The part carries the seals at one end of a rodless piston in a 25 mm bore. Datum: the metal driver's end face, outwards positive.

- The driver has an 18 mm bore, 17 mm deep, with a 0.3 mm chamfer at the face and a 3 mm cross pin at −13.3. A gap 8.8 mm wide cuts its face on one side.
- From the face outwards come a wear ring (bore 21.15 mm, 9.3 mm long) and a cup seal (25 × 19 × 3.25 mm).
- A metal seal bush closes the front. Its sleeve is 15.08 mm across and 7.5 mm long, with a 15.6 mm barb, under a 23.5 mm flange. The barb catches 5.2 mm below the flange.
- At the end of stroke an 8 mm cushion tube enters along the axis as far as −4, and up to 1.3 mm deeper in a hard stop.
- A switch magnet, 12 × 4 mm, must ride inside.

Air at 8 bar pushes with 393 N towards the driver. 0 to 60 °C, 8,000 a year.

So many steps on one axis suit a moulding. Acetal slides well if it ever touches the bore, and it doesn't shield the magnet. The part is moulded along its axis, so no parting line crosses the cup seal's seat.

The shank is 17.9 mm across and 16.5 mm long. Thrust doesn't go through the pin: a shoulder rests on the driver's face, and 393 N over about 55 mm² is 7 MPa. A 24.4 mm flange keeps wear ring and cup seal apart, and the bush's flange traps the seal.

The front room is 13.4 mm wide and ends at −6, so the tube still has 0.7 mm left in a hard stop. A 1.6 mm wall separates it from the magnet's pocket behind. The cross pin runs just below the magnet and keeps it in.

Moulding alone doesn't hold the press fit for the bush. The mouth is therefore bored to 15 mm, and a groove is cut for the barb.

The model, in CadQuery:

```python
"""Piston end."""

import cadquery as cq

CORE_BORE = 18
CORE_SEAT = 17
SHANK_D, SHANK_L = CORE_BORE - 0.1, CORE_SEAT - 0.5
RING_SEAT_D, RING_SEAT_L = 21, 9.5
FLANGE_D, FLANGE_TOP = 24.4, 12
CUP_SEAT_D = 19
HEAD_L = 16
MOUTH_D, MOUTH_L, ROOM_D, ROOM_FLOOR = 15, 8, 13.4, -6
MAGNET_D = 12
MAGNET_FLOOR = -7.6
PIN_D = 3
PIN_Z = -13.3
BARB_GROOVE_D = 15.8
BARB_GROOVE_W = 3


def turned(profile):
    """A solid of revolution about Z from (radius, z) corners."""
    return cq.Workplane("XZ").polyline(profile).close().revolve(360, (0, 0), (0, 1))


def piston_end_moulding(stock=0):
    """stock is left in the mouth for boring."""
    draft, pocket = 0.15, MAGNET_D / 2 + 0.15
    return turned([(0, MAGNET_FLOOR), (pocket, MAGNET_FLOOR), (pocket + draft, -SHANK_L), (SHANK_D / 2 - draft - 0.5, -SHANK_L),
                   (SHANK_D / 2 - draft, 0.5 - SHANK_L), (SHANK_D / 2, 0), (RING_SEAT_D / 2 - draft, 0), (RING_SEAT_D / 2, RING_SEAT_L),
                   (FLANGE_D / 2, RING_SEAT_L), (FLANGE_D / 2, FLANGE_TOP), (CUP_SEAT_D / 2, FLANGE_TOP), (CUP_SEAT_D / 2, HEAD_L - 0.3),
                   (CUP_SEAT_D / 2 - 0.3, HEAD_L), (MOUTH_D / 2 - stock, HEAD_L), (MOUTH_D / 2 - 2 * stock, HEAD_L - MOUTH_L),
                   (ROOM_D / 2, HEAD_L - MOUTH_L), (ROOM_D / 2 - draft, ROOM_FLOOR), (0, ROOM_FLOOR)])


# takes the seal bush's barb
barb_groove = (
    cq.Workplane("XY", origin=(0, 0, HEAD_L - MOUTH_L))
    .circle(BARB_GROOVE_D / 2)
    .extrude(BARB_GROOVE_W)
)
pin_hole = (
    cq.Workplane("XZ", origin=(0, 0, PIN_Z))
    .circle(PIN_D / 2)
    .extrude(SHANK_D, both=True)
)

result = piston_end_moulding().cut(barb_groove).cut(pin_hole)
```
